At a robot's elbow, two taper roller bearings sit on a Ø100 spindle, and this part holds the lower one on and sets the preload. With the spindle's lower end face as datum, the bearing's inner ring (bore 100 mm) projects 3 mm below it. The spindle has a 56 mm bore and eight M8 threads, 18 mm deep, on an 80 mm circle. A cover that turns with the arm lies 11.5 mm below the datum, and its Ø50 boss rises into the spindle. Shim washers of 100 x 120 mm, nominally 1 mm thick in all, are available for adjustment. The axial load reaches 30 kN, downward. Annual quantity 60.

Preload should depend on a measured shim, not on how hard a fitter tightens screws. So the retainer seats solidly on the spindle's end, and a step sets the rest: its Ø99.8 centre stands 4 mm proud of the rim, which equals the ring's 3 mm projection plus 1 mm of shim.

It is turned from 42CrMo4. The Ø120 rim is 6 mm thick and presses on the ring through the shims. At the step, 30 kN acting 5.1 mm out gives about 81 MPa of bending. At the screw circle it acts 15 mm out, on the 108 mm of 10 mm section left between the countersinks: about 250 MPa, half the 500 MPa that the steel bears before it yields, quenched and tempered.

The whole part is 10 mm thick and ends 1.5 mm above the turning cover, so the eight M8 screws are countersunk flush. The load levers the retainer on the edge of the spindle's bore, 27 mm from the load and 12 mm from the screws, so together they pull up to 30 x 27 / 12 = 67.5 kN. Over 8 x 36.6 mm² that is about 230 MPa, against the 640 MPa at which class 8.8 yields. The 54 mm bore clears the cover's boss by 2 mm all round.

CAD program (CadQuery, mm):

```python
"""Bearing retainer. z = 0 is its underside; the face that seats on the spindle's end, the brief's datum, is at z = 10."""

import cadquery as cq

CLEAR = {5: 5.5, 6: 6.6, 8: 9, 10: 11, 12: 13.5, 16: 17.5}
COUNTERSINK = {6: 13.44, 8: 17.92}  # ISO 10642
EDGE = 0.5  # chamfer of turned edges
TAPER_BEARING = (100, 150, 32)
RETAINER_D = 120
RETAINER_T = 10
RETAINER_RIM = 6
RETAINER_CIRCLE = 80
RETAINER_BOLTS = 8
RETAINER_BORE = 54


def countersunk(body, size, circle, count):
    """Holes for screws whose heads lie flush with the underside."""
    return (
        body.faces("<Z")
        .workplane(origin=(0, 0, 0))
        .polarArray(circle / 2, 0, 360, count)
        .cskHole(CLEAR[size], COUNTERSINK[size], 90)
    )


# rim
retainer = (
    cq.Workplane("XY")
    .circle(RETAINER_D / 2)
    .extrude(RETAINER_RIM)
    .faces(">Z")
    .edges()
    .chamfer(EDGE)
)

# spigot and bore
retainer = (
    retainer.faces(">Z")
    .workplane(origin=(0, 0, 0))
    .circle((TAPER_BEARING[0] - 0.2) / 2)
    .extrude(RETAINER_T - RETAINER_RIM)
    .faces(">Z")
    .workplane(origin=(0, 0, 0))
    .hole(RETAINER_BORE)
    .faces("<Z or >Z")
    .edges()
    .chamfer(EDGE)
)

result = countersunk(retainer, 8, RETAINER_CIRCLE, RETAINER_BOLTS)
```
